Anyone must be able to stop the mower with one push on top. This panel is the part that they push. Datum: ground under the rear axle; X forward, Y left, Z up, mm.

- Hinge: a 5 mm steel rod at X 172, Z 258, held by the deck at Y ±89.
- Deck: top at Z 238, 3.5 thick, with 10 mm holes at (285, ±46).
- Springs there: 13 outside, wire 0.9, 16 long and 5 N each when fitted, 0.8 N/mm, pushing up.
- Switch: plunger top at (290, 0), Z 250.5; it opens after 2 of its 5 mm and needs 3 N.
- Covers around: they leave a space from about X 163 to 326, 160 wide at the rear and 142 in front. Those at the sides are orange, those ahead and behind grey.
- A rubber pad goes on top of the grip. Two barbed 5 mm studs hold it, at X 252 and 270, in a wall of 2.5.

It turns by 2°, and a hard blow must not reach the end of the switch. Easily seen, sun and rain. 4,000 a year.

I mould it in red ASA, 3 mm thick, with a hollow grip that is 2 to 2.5 thick, rises to Z 293 and has a dent on each side for finger and thumb.

Orange wouldn't make it easily seen: the covers at its sides are just as orange. So the ASA is signal red, and STOP is printed in white, 15 mm high, on the panel at each side of the grip. The word runs along X, as only about 40 mm are free across, and its ink is a two-part one for outdoors.

Two lugs at Y ±66 take the hinge rod. Side pins in the mould form their holes, 4.94 mm for a light press. Over each spring a boss ends in a spigot that centres it. The boss's core goes on down through the deck and takes a screw and washer from below, which stop the panel on its way up.

A web inside the grip meets the plunger at X 290, 118 mm from the hinge. Two degrees move it by 118 × sin 2° = 4.1 mm: past the 2 mm where the switch opens, and short of 5. There two pegs beside the switch, at X 290 and Y ±16, land on the deck.

They keep a hard blow off the end of the switch. Each is a cross of two ribs, 6 mm wide and 1.5 thick, that grows from the web and the grip's walls and ends at Z 242.2. Out on the panel, at X 262 and about 20 mm from the grip's foot, they would let the panel bend in between. A 3 mm plate of ASA has a stiffness of about 5700 N mm, so 300 N, or 150 on each peg, would bend it by 150 × 20² / (4π × 5700) = 0.84 mm. At the plunger that is 0.84 × 118 / 90 = 1.1 mm, and only 0.9 is left. Beside the switch, the same blow only shortens the pegs. They are 30 mm long and 15.75 mm² in section, and ASA has a modulus of about 2200 N/mm², so that is 150 × 30 / (15.75 × 2200) = 0.13 mm.

Where the switch opens, the springs have risen to 13 N together, and a push at the grip's middle needs about (13 × 113 + 3 × 118) / 93 = 20 N.

The part in CadQuery (millimetres):

```python
"""Stop panel, in red ASA. STOP is printed on it in white, 15 high, at each side of the grip."""

import math
import cadquery as cq

WALL, SHELL = 3, 3.5  # outer panels, and the body under them
SEAM = 0.8  # gap between panels
PIN_DRAFT = 0.6
FAR = 700  # beyond the mower, for cutters
STOP_NET = [[(150, 90, 273), (150, 35, 276)], [(240, 90, 265), (240, 35, 268)], [(335, 90, 250), (335, 35, 254)]]
DECK_Z = 238
HATCH_PLAN = [(-121, 86, 10), (-46, 103, 4), (-43, 146, 4), (64, 146, 3), (64, 106, 3), (144, 96, 14), (159, 70, 20), (163, 20, 60)]
STOP_PLAN = [(144, 80, 0), (321, 71, 0), (326, 20, 60)]
GRIP_ROWS = [(250, 217, 316, 36), (262, 226, 307, 26), (270, 231, 302, 20), (281, 235, 299, 17), (298, 240, 296, 15)]  # z, rear, front, half width
GRIP_TOP = 293
GRIP_HOLLOW, GRIP_WAIST = [(243, 281, 3), (288, 274, 3), (289, 304), (242, 304)], (15, 13.5)  # for finger and thumb; the half width there, low and high
GRIP_SEAT = [(228, 287, 0), (241, 287, 0), (245, GRIP_TOP, 4), (283, GRIP_TOP, 12), (295, 271, 0), (320, 271, 0)]  # under its rubber pad


def sunk(net, depth):
    """The net moved inward by depth, with mitred corners."""
    out = [list(row) for row in net]
    for i, row in enumerate(net):
        for j, p in enumerate(row):
            normals = [(net[i + u][j] - p).cross(row[j + v] - p).normalized() * (u * v)
                       for u in (1, -1) for v in (1, -1) if 0 <= i + u < len(net) and 0 <= j + v < len(row)]
            way = sum(normals, cq.Vector()).normalized()
            out[i][j] = p - way * (depth * len(normals) / sum(way.dot(n) for n in normals))
    return out


def surface(depth):
    """The left half of the smooth surface that lies depth under the net's."""
    net = sunk([[cq.Vector(*p) for p in other(row[::-1]) + row[::-1]] for row in STOP_NET], depth)
    grid = [[(row[1] + row[2]) * 0.5, row[2], row[3]] for row in net]

    def curve(a, b, c, t):
        return a * (1 - t) ** 2 + b * (2 * t * (1 - t)) + c * t**2

    steps = [k / 12 for k in range(13)]
    points = [[curve(*[curve(*row, v) for row in grid], u) for v in steps] for u in steps]
    return cq.Face.makeSplineApprox(points, tol=1e-3, minDeg=3, maxDeg=8)


def below(depth):
    """All that lies more than depth under the panel's top."""
    half = cq.Workplane(obj=cq.Solid.extrudeLinear(surface(depth), cq.Vector(0, 0, -60)))
    return half.union(half.mirror("XZ"))


def other(points):
    """The same points on the right side, in the opposite order."""
    return [(p[0], -p[1], *p[2:]) for p in points[::-1]]


def both(points):
    return [*points, *other(points)]


def outline(points, grow=0):
    """A closed outline through (u, v) or (u, v, corner radius), moved outward by grow."""
    corners = [cq.Vector(p[0], p[1]) for p in points]
    turn = math.copysign(1, sum(a.cross(b).z for a, b in zip(corners, corners[1:] + corners[:1])))
    marks = []
    for k, corner in enumerate(corners):
        come = (corner - corners[k - 1]).normalized()
        go = (corners[(k + 1) % len(corners)] - corner).normalized()
        bend = math.atan2(come.cross(go).z, come.dot(go))
        out = cq.Vector(come.y + go.y, -come.x - go.x).normalized() * turn
        p = corner + out * (grow / math.cos(bend / 2))
        radius = points[k][2] if len(points[k]) > 2 and abs(bend) > 0.01 else 0
        if radius:
            radius = max(radius + grow * turn * math.copysign(1, bend), 0.3)
            back = radius * math.tan(abs(bend) / 2)
            middle = p + (go - come).normalized() * (radius / math.cos(bend / 2) - radius)
            marks.append((p - come * back, middle, p + go * back))
        else:
            marks.append((p,))
    edges = []
    for mark, nxt in zip(marks, marks[1:] + marks[:1]):
        if len(mark) == 3:
            edges.append(cq.Edge.makeThreePointArc(*mark))
        if (mark[-1] - nxt[0]).Length > 1e-4:
            edges.append(cq.Edge.makeLine(mark[-1], nxt[0]))
    return cq.Wire.assembleEdges(edges)


def box_plan(x0, x1, y0, y1, radius=0):
    return [(x0, y0, radius), (x1, y0, radius), (x1, y1, radius), (x0, y1, radius)]


def prism(points, grow=0):
    """A plan outline, through all heights."""
    return cq.Workplane(obj=cq.Solid.extrudeLinear(outline(points, grow), [], cq.Vector(0, 0, FAR)))


def side_outline(points, y, grow=0):
    """An (x, z) outline at y."""
    return outline(points, grow).moved(cq.Location(cq.Plane((0, y, 0), (1, 0, 0), (0, -1, 0))))


def post(d, z0, z1, x, y, draft):
    """A round post, d across at z0; it narrows toward z1."""
    rise = abs(z1 - z0)
    end = d / 2 - rise * math.tan(math.radians(draft))
    return cq.Workplane(obj=cq.Solid.makeCone(d / 2, end, rise, cq.Vector(x, y, z0), cq.Vector(0, 0, z1 - z0)))


def rib(x, y, length, width, z0, z1):
    """An upright rib that widens toward z1."""
    spread = 2 * (z1 - z0) * math.tan(math.radians(PIN_DRAFT))
    return (
        cq.Workplane("XY", origin=(x, y, z0))
        .rect(length, width)
        .workplane(offset=z1 - z0)
        .rect(length + spread, width + spread)
        .loft(ruled=True)
    )


BOSS = 8.5
PILOT = 3.3
GRIP_STUDS = [(252, 0), (270, 0)]
STUD_D = 5
HINGE_X = 172
HINGE_Z = 258
HINGE_D = 5
HINGE_LUG_Y = 66
STOP_ANGLE = 2
STOP_GUIDE, STOP_SPRING_TOP, STOP_PEG = (285, 46), 254, (290, 16)
STOP_SPRING = (0.9, 13)  # wire, outside; it stands in a ring on the deck, and on a spigot of the panel
STOP_SWITCH, PLUNGER_TOP = (290, 0), GRIP_ROWS[0][0] + 0.5


def grip(depth):
    low, high = (y - depth for y in GRIP_WAIST)
    grow = 1.15 * depth - 2
    hollow = cq.Workplane(obj=cq.Solid.makeLoft([
        side_outline(GRIP_HOLLOW, 10, grow),
        side_outline(GRIP_HOLLOW, 24, grow + 14 * math.tan(math.radians(30))),
    ], True)).intersect(
        cq.Workplane("YZ").polyline([(low, 262), (high, 300), (30, 300), (30, 262)]).close().extrude(FAR, both=True)
    )
    seat = cq.Solid.extrudeLinear(
        side_outline([*GRIP_SEAT, (320, 320), (228, 320)], -100, depth), [], cq.Vector(0, 200, 0)
    )
    body = cq.Solid.makeLoft([
        outline(box_plan(a, b, -w, w, 0.4 * w), -depth).moved(cq.Location((0, 0, z))) for z, a, b, w in GRIP_ROWS
    ])
    return cq.Workplane(obj=body).cut(cq.Workplane(obj=seat)).cut(hollow).cut(hollow.mirror("XZ"))


under, inside = below(0), below(WALL)
skin = under.cut(inside)
root = under.translate((0, 0, -WALL / 2))  # bosses and ribs end inside the panel's wall

panel = (
    grip(0)
    .cut(root)
    .union(skin)
    .cut(grip(2.5))
    .intersect(prism(both(STOP_PLAN), -SEAM / 2))
    .cut(prism(both(HATCH_PLAN), SEAM))
)

# hinge lugs
for y in (HINGE_LUG_Y, -HINGE_LUG_Y):
    panel = panel.union(rib(HINGE_X, y, 11, 4, HINGE_Z - 5.5, 290).intersect(root))

# spring seats, and the cored bosses that hang through them
x, y = STOP_GUIDE
z = DECK_Z - SHELL
guide = (
    post(STOP_SPRING[1] + 1, STOP_SPRING_TOP, 290, x, y, -1)
    .intersect(root)
    .union(post(STOP_SPRING[1] - 2 * STOP_SPRING[0] - 0.4, STOP_SPRING_TOP, STOP_SPRING_TOP - 2.5, x, y, 2))
    .union(post(BOSS - 0.5, z, z + 70, x, y, -PIN_DRAFT).intersect(root))
)
line = cq.Edge.makeLine(cq.Vector(x, y, z), cq.Vector(x, y, z + 70))
point = line.intersect(inside.val()).Edges()[0].endPoint()
normal = surface(WALL).normalAt(point)
pilot = post(PILOT, z - 1, z + 70, x, y, PIN_DRAFT).cut(
    cq.Workplane(cq.Plane(point - normal * 0.3, normal=normal)).rect(20, 20).extrude(60)
)
panel = panel.union(guide).union(guide.mirror("XZ")).cut(pilot).cut(pilot.mirror("XZ"))

# crossed ribs beside the switch; they land on the deck, and end the turn
core = grip(1.2)
x = STOP_PEG[0]
foot = DECK_Z + (x + 3 - HINGE_X) * math.sin(math.radians(STOP_ANGLE))
for y in (STOP_PEG[1], -STOP_PEG[1]):
    panel = (
        panel.union(rib(x, y, 6.3, 1.8, PLUNGER_TOP, GRIP_TOP).intersect(core))
        .union(rib(x, y, 6, 1.5, foot, PLUNGER_TOP + 1))
        .union(rib(x, y, 1.5, 6, foot, PLUNGER_TOP + 1))
    )

# the web that presses the switch
panel = panel.union(rib(*STOP_SWITCH, 1.8, 48, PLUNGER_TOP, GRIP_TOP).intersect(core))

studs = cq.Workplane("XY", origin=(0, 0, GRIP_TOP - 4)).pushPoints(GRIP_STUDS).circle(STUD_D / 2).extrude(5)
hinge = cq.Workplane("XZ").center(HINGE_X, HINGE_Z).circle((HINGE_D - 0.06) / 2).extrude(200, both=True)

result = panel.cut(studs).cut(hinge)
```
